Inside a hollow post two rope sheaves turn, each on a 12 mm axle that crosses the post. One axle measures the rope's pull, so no force may reach the post except through it. This part supports one end of an axle and keeps the sheave in the middle.

- Post: 100 mm wide across the axle, walls 10, holes of 18 in line.
- Sheave bearing: 12 x 32 x 10, centred in the post; its inner ring is about 18 across. It needs 0.5 play on each side.
- Load on one sheave: 1.0 kN, shared by two of these.
- The sheave is held in the post first; everything else comes from outside.
- Must not creep inward when the axle's nut is tightened.
- Four per machine, 100 a year.

A flanged bush does three jobs: it seats the axle, places the sheave and stops at the post's face. I turn it from stainless bar, which needs no coating in the bore.

The seat is 18.04 mm for the first 12 mm, a press fit through the 10 mm wall. Beyond that it drops to 17.74, so only the seat has to be forced in. The flange, 22 x 2 mm, stops it outside and takes the nut's thrust.

The bore has two sizes, because the press fit closes it by about 0.025 under the seat. At 12.00 throughout it would shrink to 11.975 there, and the measuring axle, 11.98 across, would stick. So it is 12.1 from the outer end to 15 mm inside the post's face, which leaves the axle about 0.1 of play once the bush is pressed in. A short taper then leads the axle into the 12.00 bore, and the 29 mm beyond seat it.

It reaches 44.5 mm into the post. The bearing's side lies at 45, so 0.5 stays free and nothing clamps the inner ring. The tip's face is 16.7 across, so it can touch only that ring. Half the load on the free 34.5 mm makes about 17 N m, or 40 MPa.

CAD program (CadQuery, mm):

```python
"""Post spacer."""

import cadquery as cq

TIGHT = 0.04
HEAD_POST = (120, 100)
HEAD_POST_WALL = 10
HEAD_HALF = HEAD_POST[1] / 2
SHEAVE_BEARING = (12, 32, 10)  # 6201
POST_BUSH, POST_BUSH_FLANGE, SHEAVE_FLOAT = 18, (22, 2), 0.5  # nothing clamps the load sheave, so all its load goes through the pin
POST_BUSH_RELIEF = (12.1, 15)  # bore where the press fit closes it, and how far that reaches inside the post's face


def section(*points):
    """The half section of a round piece about z, through (diameter, z)."""
    return cq.Workplane("XZ").polyline([(diameter / 2, z) for diameter, z in points]).close()


(flange, t), d, end = POST_BUSH_FLANGE, POST_BUSH + TIGHT, SHEAVE_BEARING[2] / 2 + SHEAVE_FLOAT - HEAD_HALF
relief, depth = POST_BUSH_RELIEF
# pressed into the post from outside, up to its flange at z = 0
bush = section(
    (12.6, t), (flange - 0.6, t), (flange, t - 0.3), (flange, 0), (d, 0), (d, -HEAD_POST_WALL - 2),
    (d - 0.3, -HEAD_POST_WALL - 3), (d - 0.3, end + 0.5), (d - 1.3, end),
    (12.6, end), (12, end + 0.3), (12, -depth), (relief, 0.3 - depth), (relief, t - 0.3),
).revolve(360, (0, 0, 0), (0, 1, 0))

result = bush
```
